- Top plate of a two-finger gripper; the fingers' flexing hinges are rooted in it.
- Datum: centre of the plate's top, Z up.
- Hinge lines run along Y at X = ±15 and ±38.25, Z = 4. Each has two polyurethane leaves, centred at Y = ±14 and leaning 4° toward the middle.
- Each leaf is 5 mm wide. Below its shoulder, 3 mm from the hinge line, it has a tab 4 mm wide with a 1.6 mm neck and a 2.6 mm round bead, 6 mm from the hinge line. Leaves must be replaceable one by one.
- A leaf pushes down with up to 16 N, in the hardest grip.
- Case below: 84 × 48 mm, top at Z = −6, M4 threads at (±27, ±19.5), a 2.7 mm hole at (−38, −20) and a 2.7 × 3.7 mm slot at (38, 20).
- A slider 14 × 33 mm passes through the middle.
- Flat cables 16 mm wide pass both ends at Y = 0. Each runs through a joiner, 3.5 mm thick, 21 mm wide and 8 mm high, which is fixed on the plate at X = ±39.8, from Z = 1.2 up.
- 10 a year, indoors.

The hinge roots set finger alignment, so all eight sockets belong in one piece. It is printed in PA12, which forms their undercuts without tools.

Each socket is 0.1 mm tighter than its tab and closed on the outboard side. The leaf goes into a pocket beside it and is pushed outward past a barbed mouth until it snaps in. It needs no glue, so it can be changed once its pocket is clear. Cable joiners set in hard glue would rule this out at the four outer leaves: they reach to Y = ±10.5 and stand over the pockets, which lie between Y = ±5.4 and ±10.7. So each joiner is held only by double-sided tape, 0.2 mm thick, against the post behind it. To change an outer leaf, the joiner is unlatched from its cables and prised off its post, and the cables are bent aside; afterwards it goes back on fresh tape. The posts stand back by the tape's thickness, which keeps the joiners at X = ±39.8. The pockets reach to about Z = −3.7, which leaves 2.3 mm of the 6 mm plate below. Low ridges, 1.2 mm high, bring the seats up to the leaves' shoulders.

The central well is 22 × 34 mm and clears the slider. Notches 18 mm wide at both ends pass the flat cables.

Two 2.4 mm pegs locate the plate, one in the hole and one in the slot, so a printing error in their spacing doesn't jam them. The M4 holes are 4.8 mm, so the screws only clamp.

The model, in CadQuery:

```python
"""Deck."""

import cadquery as cq

ROOT_X = 15  # centre line to the inner rocker's root
SPAN = 23.25  # inner to outer rocker
HINGE_Z = 4
LEAN = 4  # inward, closed on a 5 mm cable
BAR = 5
BAR_Y = 14
BAR_TIP = 3.8
LEAF_T, LEAF_WEB, LEAF_R, LEAF_SEATS = 1.3, 4.4, 0.8, 6  # pieces of their own, since a sintered web of 0.8 would crack at 70 degrees
NECK_T, BEAD_D, BEAD_AT, TAB_W = 1.6, 2.6, 6, 4  # a leaf's keyed tabs
TAB_GRIP, BARB, LIP_T = 0.1, 0.3, 0.8  # their sockets are tight, blind outboard and barbed at the mouth
PLAY = 0.3  # between printed faces
LEAD_IN = 0.4
BODY_W = 84
COLLAR_T = 48
COLLAR_R = 5
WALL = 2.5
CHANNEL_W = 18
CHANNEL_DEEP = 2.5
DECK_T, RIDGE_W, WELL_W, WELL_L = 6, 6, 22, 34
DECK_SCREWS = [(x, y) for x in (-27, 27) for y in (-19.5, 19.5)]
PEGS, PEG_D, PEG_H = [(-38, -20), (38, 20)], 2.4, 2.5
DECK_HOLE = 4.8  # ISO 273 coarse for M4
TIP_W = 2 * BAR_Y + BAR
JOINER_L = 8
JOINER_T = 3.5
JOINER_TAPE = 0.2  # double-sided, not glue: the joiner must come off before an outer leaf can
TAIL_NECK = 9
RIBBON_T = 0.3
LOW = (True, True, False)
LEAF_L = 2 * BEAD_AT + BEAD_D
SEAT_Z = LEAF_SEATS / 2 - 0.2  # faces in which the leaves' leaning seats are sunk
RIDGE_H = HINGE_Z - SEAT_Z
RIBBON_X = BODY_W / 2 - CHANNEL_DEEP + RIBBON_T
LEANING = cq.Location((0, 0, 0), (0, 1, 0), -LEAN)
OUTBOARD = [cq.Location((0, 0, 0), (0, 0, 1), turn) for turn in (180, 0)]


def leaf_outline(neck=NECK_T, bead=BEAD_D):
    """A web between two shoulders, with a beaded tab at each end."""
    reach = neck / 2 + 0.01
    return (
        cq.Sketch()
        .rect(neck, 2 * BEAD_AT)
        .rect(BAR_TIP, LEAF_SEATS)
        .push([(0, -BEAD_AT), (0, BEAD_AT)])
        .circle(bead / 2)
        .reset()
        .push([(-(LEAF_T + BAR_TIP) / 2, 0), ((LEAF_T + BAR_TIP) / 2, 0)])
        .rect(BAR_TIP, LEAF_WEB, mode="s")
        .reset()
        .clean()
        .vertices(cq.selectors.BoxSelector((-reach, -LEAF_L, -1), (reach, LEAF_L, 1)))
        .fillet(LEAF_R)
        .reset()
    )


def leaf_socket():
    """Room for one leaf on both sides of its hinge; the leaf is pushed in toward +Y."""
    throat = BEAD_D - 2 * BARB
    inboard = cq.Workplane("XZ", origin=(0, -BAR / 2, 0))
    mouth = cq.Workplane("XZ", origin=(0, -BAR / 2 - LIP_T, 0))
    tabs = inboard.placeSketch(leaf_outline(NECK_T - TAB_GRIP, BEAD_D - TAB_GRIP)).extrude(-TAB_W)
    barbs = inboard.placeSketch(leaf_outline(NECK_T - TAB_GRIP, throat)).extrude(LIP_T)
    socket = (
        cq.Workplane()
        .box(BAR_TIP + PLAY, BAR + 2 * LIP_T, LEAF_SEATS)
        .union(tabs)
        .union(barbs)
        .union(mouth.box(BAR_TIP + PLAY, LEAF_SEATS, BAR + PLAY, centered=LOW))
        .union(mouth.box(BEAD_D + 2 * PLAY, LEAF_L + 2 * PLAY, BAR + PLAY, centered=LOW))
    )
    for z in (-BEAD_AT, BEAD_AT):
        socket = socket.union(
            cq.Workplane(
                obj=cq.Solid.makeCone(
                    throat / 2 + LEAD_IN,
                    throat / 2,
                    LEAD_IN,
                    cq.Vector(0, -BAR / 2 - LIP_T, z),
                    cq.Vector(0, 1, 0),
                )
            )
        )
    return socket.val()


def leaf_places(*hinges):
    """Both leaves of each hinge."""
    return [hinge * turn * cq.Location((0, BAR_Y, 0)) for hinge in hinges for turn in OUTBOARD]


socket = leaf_socket()
roots = [
    cq.Location((0, 0, 0), (0, 0, 1), turn) * cq.Location((x, 0, 0))
    for turn in (0, 180)
    for x in (ROOT_X, ROOT_X + SPAN)
]

deck = (
    cq.Workplane()
    .rect(BODY_W, COLLAR_T)
    .extrude(-DECK_T)
    .edges("|Z")
    .fillet(COLLAR_R)
    .faces(">Z")
    .edges()
    .fillet(0.6)
)
ridges = cq.Workplane().pushPoints(
    [(side * x, 0) for side in (-1, 1) for x in (ROOT_X, ROOT_X + SPAN)]
).box(RIDGE_W, TIP_W + 3, RIDGE_H, centered=LOW)
deck = deck.union(ridges)

for place in leaf_places(*[root * cq.Location((0, 0, HINGE_Z)) * LEANING for root in roots]):
    deck = deck.cut(cq.Workplane(obj=socket.moved(place)))

backing_x = RIBBON_X - JOINER_T / 2 - JOINER_TAPE - WALL / 2
deck = deck.union(
    cq.Workplane()
    .pushPoints([(-backing_x, 0), (backing_x, 0)])
    .box(WALL, TAIL_NECK, JOINER_L, centered=LOW)  # backs the ribbon's joiner
)

top = cq.Workplane(origin=(0, 0, RIDGE_H))
well = top.rect(WELL_W, WELL_L).extrude(-DECK_T - RIDGE_H).edges("|Z").fillet(3)
channels = (
    top.pushPoints([(-BODY_W / 2, 0), (BODY_W / 2, 0)])
    .rect(2 * CHANNEL_DEEP, CHANNEL_W)
    .extrude(-DECK_T - RIDGE_H)
)
screws = top.pushPoints(DECK_SCREWS).circle(DECK_HOLE / 2).extrude(-2 * DECK_T)
deck = deck.cut(well).cut(channels).cut(screws)

pegs = (
    cq.Workplane(origin=(0, 0, -DECK_T))
    .pushPoints(PEGS)
    .circle(PEG_D / 2)
    .extrude(-PEG_H)
)
deck = deck.union(pegs).faces("<Z").edges().chamfer(LEAD_IN)

result = deck
```
